- Job: takes charging current from a dock's contact on top of a mowing robot, and holds one stretch of the solar panel's edge down.
- Datum: the panel's long edge, y = 0, outward positive; x = 0 at the bar's middle. Panel and plastic seat are flush.
- Two M4 threaded inserts in the seat at x = ±64, y = 14 mm; their pitch strays by 1.8 mm.
- The dock's contact lands near y = 11 mm, within 52 mm lengthwise and 10 mm across, and carries 3 A.
- A 2.5 mm lead comes up under the bar at x = 0, y = 11 mm.
- Foam under the panel pushes up with about 90 N along the edge.
- Room: 156 mm along x, and out to y = 28 mm.
- Rain, fertiliser and sun. 100 a year.

The contact face must stay bare and still not rust, so the bar is 304 stainless, laser-cut, tumbled and passivated.

It measures 152 x 32 x 2 mm and reaches from 5 mm over the panel to 27 mm outside its edge. The screw line lies 3 mm outside the bar's middle. Between the screw heads about 120 mm stay clear for the dock's contact.

As a beam over 128 mm, 90 N spread along it gives 1.2 N m on a section of 21 mm³, or 57 MPa, so 2 mm is enough.

The holes are slots, 6 mm long and 4.5 mm wide. Each lets its screw move 1 mm either way, so together they take up 2 mm in the pitch, against the 1.8 mm by which the inserts stray. The underside is plain, which leaves the middle free for welding on the lead.

The model, in CadQuery:

```python
"""Charging bar. Charging bar or name plate; its inner edge holds the panel down.

The origin is the middle of its underside, 11 mm outside the panel's edge; y points outward and z up."""

import cadquery as cq

STRIP_L = 152
STRIP_W = 32
STRIP_T = 2
STRIP_PITCH = 128
STRIP_HOLE_OUT = 3
STRIP_SLOT = 6  # under each screw's head, along the strip: the lid's inserts stray by 1.8 in their pitch
CLEAR = {3: 3.4, 4: 4.5, 5: 5.5, 6: 6.6}

strip = (
    cq.Workplane("XY")
    .box(STRIP_L, STRIP_W, STRIP_T, centered=(True, True, False))
    .edges("|Z")
    .fillet(2)
)
slots = (
    cq.Workplane("XY")
    .pushPoints([(-STRIP_PITCH / 2, STRIP_HOLE_OUT), (STRIP_PITCH / 2, STRIP_HOLE_OUT)])
    .slot2D(STRIP_SLOT, CLEAR[4])
    .extrude(STRIP_T)
)

result = strip.cut(slots)
```
